Please design the lit line above the power button of a disc player. It takes light from small lamps on a board and shows it as an even strip at the front.

All depths are in mm behind the front panel's face. The panel is 4 thick and open here from x −212 to −166, up to z 36 (x from the cabinet's middle, z from the shelf). A plastic frame fills depth 4 to 6 and has a slot of 44.2 x 2.2, centred on x −189, z 34.7. The lamp board's front is at depth 14, and its lamps stand less than 2 high. The frame's slot is open from behind, and the board is screwed on afterwards.

The part must stay put without screws or glue. Yearly need: 20,000. It sees room temperature and no load.

A flat piece of white acrylic, 2 mm thick, carries the light and scatters it, so that single lamps don't show as spots. It is moulded with polished edges.

The front tongue is 44 mm wide and passes through the frame's slot with 0.1 mm of play all round. It ends 0.3 mm behind the panel's face. Behind the frame the piece widens to 48 mm, and these shoulders stop it from falling out forwards.

At each end a leg 3 mm wide reaches back to depth 14 and touches the board. Frame and board therefore trap the guide with no other fixing. Between the legs the rear edge stops at depth 12, which leaves 2 mm for the lamps.

The thickness is constant and the outline has no undercut, so a simple two-part mould makes it. The gate goes on the end of the wide part, hidden behind the frame.

The model, in OpenSCAD:

```openscad
// Power light guide. y is the depth behind the panel's face; x = 0 is the guide's middle (x -189 in the cabinet), z = 0 its underside (33.7 above the shelf).

$fn = 96;

WALL = 2;
FACE = 4;
POWER_LIGHT = [-211, -167, 33.7, 35.7];
BACK = FACE + WALL;
BOARD_Y = 14;

half = (POWER_LIGHT[1] - POWER_LIGHT[0]) / 2;

module guide() {
    linear_extrude(height = POWER_LIGHT[3] - POWER_LIGHT[2])
        polygon([
            [-half, 0.3],
            [half, 0.3],
            [half, BACK],
            [half + 2, BACK],
            [half + 2, BOARD_Y],
            [half - 1, BOARD_Y],
            [half - 1, BOARD_Y - 2],
            [-half + 1, BOARD_Y - 2],
            [-half + 1, BOARD_Y],
            [-half - 2, BOARD_Y],
            [-half - 2, BACK],
            [-half, BACK],
        ]);
}

guide();
```
